Behind a portal's beam, a sleeve of three leads, 9 mm across, rolls flat in a loop of 32 mm radius and must be kept off the drive belt below it. With the datum on the beam's rear face, at mid-height and on the machine's centre line (y rearward, z up), the beam reaches z = 18 and has M3 threads at x = -108, 0 and 108, z = 14; the belt can climb to z = 4, and the arm that it pulls passes beneath up to z = 5.5. The loop's fixed run lies at y = 72 and is held by two clips with M4 screws at x = -124 and -92, y = 62; its bend reaches x = 128, and end boxes stand at x = -138 and 132. A motor lead must also be tied along the rear, below the loop. The load is the leads' weight, indoors; one tray is to be made.

This wants a wide, light shelf held along one edge, so it is bent from 1.52 mm aluminium sheet. The floor's underside is at z = 7, which is 3 mm above the highest belt edge and 1.5 mm above the passing arm. At 268 mm long it leaves 1 mm to each end box and still lies under the whole bend.

The front flange turns up against the beam and ends level with its top, with three holes for M3 screws. The floor runs back 78 mm, past the fixed run at 72. There a second flange turns down: it stiffens the free edge, gives it a round corner, and has four holes for tying the motor's lead.

Sheet this thin holds no useful M4 thread, so the clips screw into clinch nuts pressed into 5.4 mm holes. The flange holes lie near the bends and are drilled after bending, so that they stay round.

The part in build123d (millimetres):

```python
"""Cable tray. A floor with a flange up for the beam's screws, and one down that stiffens and rounds its free edge.

The origin lies on the beam's rear face, level with the floor's underside: 7 above the brief's datum.
"""

import itertools
from typing import NamedTuple
from build123d import *

SIDES = {"+X": (1, 0, 0), "-X": (-1, 0, 0), "+Y": (0, 1, 0), "-Y": (0, -1, 0), "+Z": (0, 0, 1), "-Z": (0, 0, -1)}
PITCH = {3: 0.5, 4: 0.7, 5: 0.8, 6: 1.0, 8: 1.25}
TAP_DRILL = {3: 2.5, 4: 3.3, 5: 4.2, 6: 5.0, 8: 6.8}
CLEARANCE = {3: 3.4, 4: 4.5, 5: 5.5, 6: 6.6, 8: 9.0}
COUNTERBORE = {3: 6.2, 4: 7.4, 5: 9.0, 6: 11.0, 8: 15.0}
SUNK_HEAD = 2.24  # ISO 10642 head over thread diameter
DRILL_POINT = 0.3  # height of a 118 degree point over its diameter


class Zone(NamedTuple):
    """A block or pocket by its limits, with corner radius r round the axis `along`."""
    x: tuple
    y: tuple
    z: tuple
    r: float = 0
    along: str = "Z"


class Holes(NamedTuple):
    """Like holes whose mouths look toward `side`. kind: tap, clear, cbore, csink, ream, seat or plain."""
    kind: str
    size: float
    side: str
    mouths: list
    depth: float
    through: bool = True
    sink: float = 0


def span(width, middle=0):
    return (middle - width / 2, middle + width / 2)


def grid(*values):
    """Every point that the given x, y and z values (one or several of each) make."""
    return list(itertools.product(*(v if isinstance(v, (tuple, list)) else (v,) for v in values)))


def turned(profile, mode=Mode.ADD):
    """Revolves an outline of (radius, z) points about Z."""
    with BuildSketch(Plane.XZ) as sketch:
        with BuildLine():
            Polyline(*profile, close=True)
        make_face()
    revolve(sketch.sketch, Axis.Z, mode=mode)


def hole_profile(holes):
    """Half the section of one hole, as (radius, depth) from its mouth down."""
    size, depth, r = holes.size, holes.depth, holes.size / 2
    if holes.kind == "tap" and not holes.through:
        core, drilled = TAP_DRILL[size], depth + 2 * PITCH[size]
        return [(r, 0), (r, depth), (core / 2, depth), (core / 2, drilled), (0, drilled + DRILL_POINT * core)]
    if holes.kind in ("ream", "seat"):
        mouth = [(r + holes.sink, 0), (r, holes.sink), (r, depth)]
        if holes.through or holes.kind == "seat":
            return [*mouth, (0, depth)]
        pilot = round(size - 0.2, 1)
        return [*mouth, (pilot / 2, depth), (pilot / 2, depth + 1), (0, depth + 1 + DRILL_POINT * pilot)]
    if holes.kind in ("clear", "cbore", "csink"):
        r = CLEARANCE[size] / 2
    head = {"cbore": lambda: [(COUNTERBORE[size] / 2, 0), (COUNTERBORE[size] / 2, holes.sink), (r, holes.sink)],
            "csink": lambda: [(SUNK_HEAD * size / 2, 0), (r, SUNK_HEAD * size / 2 - r)]}.get(holes.kind, lambda: [(r, 0)])()
    return [*head, (r, depth), (0, depth)]


def mouths(holes, down=0):
    """A place at each mouth, `down` inside it, with Z pointing out of the hole."""
    way = Vector(SIDES[holes.side])
    return [Plane(Vector(at) - way * down, z_dir=way).location for at in holes.mouths]


def drill(*groups):
    """Cuts groups of holes in the part that is being built."""
    for holes in groups:
        with BuildPart(mode=Mode.PRIVATE) as tool:
            turned([(0, 0), *((r, -depth) for r, depth in hole_profile(holes))])
        with Locations(*mouths(holes)):
            add(tool.part, mode=Mode.SUBTRACT)


CLIP_WALL = 1
CLIP_LUG = 4.5
LOOP_CLIP = 9


def clip_lift(bore):
    """From a P-clip's seat to the middle of its loop."""
    return bore / 2 + CLIP_WALL


def clip_reach(bore):
    """From a P-clip's screw to the middle of its loop."""
    return clip_lift(bore) + CLIP_LUG


COVER_T = 1.52
BEAM_H = 117
BEAM_W = 36
RIGHT_X = 163
RIGHT_W = 62
LEFT_X = -173
LEFT_W = 70
TRAY_T, TRAY_R, TRAY_CORNER, TRAY_H = COVER_T, 2, 3, 124  # TRAY_H and BEAM_H are heights over the machine's deck, of the floor's underside and the beam's middle; the underside lies 3 over the highest that the belt can run
TRAY = Zone((LEFT_X + LEFT_W / 2 + 1, RIGHT_X - RIGHT_W / 2 - 1), (0, 78), (-10.5, BEAM_H + BEAM_W / 2 - TRAY_H))
TRAY_LANE, TRAY_CLIPS_X, CLINCH_D = 72, (-124, -92), 5.4
TRAY_SCREW_HOLES = Holes("clear", 3, "+Y", grid((-108, 0, 108), TRAY_T, 7), TRAY_T)
TRAY_NUT_HOLES = Holes("plain", CLINCH_D, "-Z", grid(TRAY_CLIPS_X, TRAY_LANE - clip_reach(LOOP_CLIP), 0), TRAY_T)
TRAY_TIE_HOLES = Holes("plain", 4, "+Y", grid((*span(240), *span(80)), TRAY.y[1], -6), TRAY_T)

t, back, (low, high) = TRAY_T, TRAY.y[1], TRAY.z
with BuildPart() as tray:
    with BuildSketch(Plane.YZ.offset(TRAY.x[0])) as section:
        Polygon((0, 0), (back - t, 0), (back - t, low), (back, low), (back, t), (t, t), (t, high), (0, high), align=None)
        for corner, radius in (((0, 0), TRAY_R + t), ((t, t), TRAY_R), ((back - t, 0), TRAY_R), ((back, t), TRAY_R + t)):
            fillet(section.vertices().sort_by_distance((*corner, 0))[0], radius)
    extrude(amount=TRAY.x[1] - TRAY.x[0])
    tips = tray.edges().filter_by(Axis.Y).group_by(Axis.Z)
    fillet(tips[0] + tips[-1], TRAY_CORNER)
    drill(TRAY_SCREW_HOLES, TRAY_NUT_HOLES, TRAY_TIE_HOLES)

result = tray.part
```
